- The slim part of a trophy cup, by which the winner lifts it. It should look like gold-coloured metal.
- Heights run from its lower end; angles are common to both ends.
- Below: a flat 49 mm across, with a centring ring 36.4 mm across and 2 mm high. The ring has four slots, 1.7 mm wide, at 0, 90, 180 and 270°.
- Above: a collar rests on the stem's end at 52 mm. Its bore is 27.4 mm there and reaches down to 46 mm. Four keys in it, 1.4 mm wide, reach in to a radius of 11 mm from 49.8 mm upward, at the same angles.
- The collar's seat has four pockets, 2.6 mm wide and 0.5 mm deep, at radius 12 mm, midway between the keys.
- An M6 rod runs through the middle. Squeeze: up to 460 N.
- Indoors, 0 to 35 °C; 5,000 needed yearly.

A slim waist suits the hand, but the rod's squeeze passes through it. I make it 25 mm across, with twelve flutes 0.8 mm deep and a 19.5 mm bore. At the flute floors the wall is still about 1.95 mm, so at least 131 mm² carries 460 N: 3.5 MPa, low enough for ABS under lasting load.

It is injection moulded and metallised. The bore widens from the waist toward both ends, so a core can draw out each way. Four side slides form the flutes and part on the ridges, where the lines show least.

The lower bore is 37 mm, 0.3 mm clear of the centring ring, with four keys for its slots. The top is a plain neck 27 mm across with four slots, 1.7 mm wide and 2.5 mm deep, for the collar's keys. The gate sits in a dimple 0.3 mm deep, under one of the collar's pockets. Together they give 0.8 mm of room for a nib of up to 0.5 mm.

The model, in CadQuery:

```python
"""Stem. The brief's 0 degrees lies at -15 degrees here, so that a flute is centred on the X axis."""

import math

import cadquery as cq

RIB_DRAFT = 0.5
KEYS, KEY_W, KEY_PLAY, STEM_SLOT_H = 4, 1.4, 0.3, 2.5
KEY_OUT, KEY_H = 2.5, 15  # a key stands out from the inside wall and runs up until it meets it
STEM_BASE = [(20.5, 0), (20.5, 1.5), (21.5, 2, 0.5), (21.5, 4), (23, 4.5, 0.5), (23, 5.5, 0.3)]
FLUTE_PITCH, FLUTE_LAND, FLUTE_DEPTH = 30, 10, 0.8  # degrees, degrees, mm
WAIST_Z = 31
FLUTE_ROWS = [(22.5, 5.5), (18.5, 11.5), (15.5, 17.5), (13.5, 23.5), (12.5, WAIST_Z), (13, 37.5), (14, 43)]
STEM_TURN = FLUTE_PITCH / 2
STEM_H, STEM_TOP_R, STEM_BORE_R, WAIST_BORE, WAIST_LAND = 52, 13.5, 18.5, 19.5, 1
STEM_GATE_R, DIMPLE_D, DIMPLE_DEPTH = 12, 4, 0.3
STEM_GATE = (STEM_GATE_R * math.cos(math.radians(FLUTE_PITCH)),
             STEM_GATE_R * math.sin(math.radians(FLUTE_PITCH)), STEM_H)  # sunk between two key slots
STEM_NECK = [(12.5, 43), (12.5, 45.5), (STEM_TOP_R, 46), (STEM_TOP_R, STEM_H, 0.3)]
STEM_ROOM = [(10.8, STEM_H), (10.5, 41, 10), (WAIST_BORE / 2, WAIST_Z), (WAIST_BORE / 2, WAIST_Z - WAIST_LAND),
             (11, 20, 25), (18.3, 7, 3), (STEM_BORE_R, 0)]


def polar(r, angle):
    """The point at this radius and angle in degrees."""
    return r * math.cos(math.radians(angle)), r * math.sin(math.radians(angle))


def turned(corners):
    """The section between these corners and the axis, revolved."""
    points = [(0, corners[0][1]), *[c[:2] for c in corners], (0, corners[-1][1])]
    sketch = cq.Sketch().polygon([*points, points[0]])
    for x, z, radius in [c for c in corners if len(c) > 2]:
        sketch = sketch.reset().vertices(cq.selectors.NearestToPointSelector((x, z, 0))).fillet(radius)
    return cq.Workplane("XZ").placeSketch(sketch.reset()).revolve(360, (0, 0, 0), (0, 1, 0))


def keys(bore_r, z=0, play=0):
    """The keys inside a bore; with play, the slots that take them."""
    length, width = 2 * (KEY_OUT + play), KEY_W + play
    growth = 2 * KEY_H * math.tan(math.radians(RIB_DRAFT))
    key = (
        cq.Workplane("XY")
        .rect(length, width)
        .workplane(offset=KEY_H)
        .rect(length + growth, width + growth)
        .loft(ruled=True)
        .val()
    )
    return (
        cq.Workplane("XY", origin=(0, 0, z + KEY_PLAY - play))
        .polarArray(bore_r, -STEM_TURN, 360, KEYS)
        .eachpoint(lambda loc: key.moved(loc), useLocalCoordinates=True)
    )


def fluted(r, z):
    """The outline of the flutes at one height."""
    first = FLUTE_PITCH // 2
    line = cq.Workplane("XY", origin=(0, 0, z)).moveTo(*polar(r, first - FLUTE_LAND / 2))
    for angle in range(first, 360, FLUTE_PITCH):
        line = line.threePointArc(polar(r, angle), polar(r, angle + FLUTE_LAND / 2))
        line = line.threePointArc(
            polar(r - FLUTE_DEPTH, angle + FLUTE_PITCH / 2),
            polar(r, angle + FLUTE_PITCH - FLUTE_LAND / 2),
        )
    return line.close().val()


stem = cq.Workplane(obj=cq.Solid.makeLoft([fluted(r, z) for r, z in FLUTE_ROWS]))
stem = stem.union(turned(STEM_BASE)).union(turned(STEM_NECK))

# hollow, with keys below and slots above
stem = stem.cut(turned(STEM_ROOM).cut(keys(STEM_BORE_R)))
stem = stem.cut(keys(STEM_TOP_R, STEM_H - STEM_SLOT_H, KEY_PLAY))

stem = stem.cut(cq.Workplane("XY", origin=STEM_GATE).circle(DIMPLE_D / 2).extrude(-DIMPLE_DEPTH))

result = stem
```
